An air cylinder's tube is 175 outside and 160 inside, in 6061 aluminium. That wall can't hold a pipe thread, so a separate boss has to carry each fitting.

The boss sits in a flat seat 32 across, cut 2 mm deep into the tube's crown, over a 19 mm air hole. The fitting has a G1/2 stud up to 14 mm long, a hexagon of 22 across flats, and a seal on its face. The stud must not reach into the tube's wall. Pressure is 7 bar, and the joint must be airtight. Four go on each machine, 240 a year.

The boss must weld to a 6061 tube, so it is 6061-T6 too, turned from bar and TIG-welded all round. It is drilled and tapped after welding, because the heat would pull a finished thread.

It is 31.8 mm across, which drops into the 32 mm seat with 0.2 mm of play. The G1/2 thread leaves 5.4 mm of wall around it, and the outer face is wide enough for the fitting's seal.

The length is 15 mm, tapped right through. A 14 mm stud then ends 1 mm short of the seat. The outer rim has a 1 mm chamfer.

CAD program (OpenSCAD, mm):

```openscad
// Port boss.

$fn = 96;

WELD_GAP = 0.2;
PORT_BOSS_D = 32;
PORT_BOSS_L = 15;
G12 = 20.955;  // ISO 228 pipe thread: diameter
eps = 0.01;

// A turned piece with chamfered rims.
module turned(d, l, bottom_chamfer, top_chamfer) {
    r = d / 2;
    rotate_extrude()
        polygon([
            [0, 0],
            [r - bottom_chamfer, 0],
            [r, bottom_chamfer],
            [r, l - top_chamfer],
            [r - top_chamfer, l],
            [0, l]
        ]);
}

outside = PORT_BOSS_D - WELD_GAP;

difference() {
    turned(outside, PORT_BOSS_L, 0.5, 1);
    translate([0, 0, -eps])
        cylinder(d = G12, h = PORT_BOSS_L + 2 * eps);
}
```
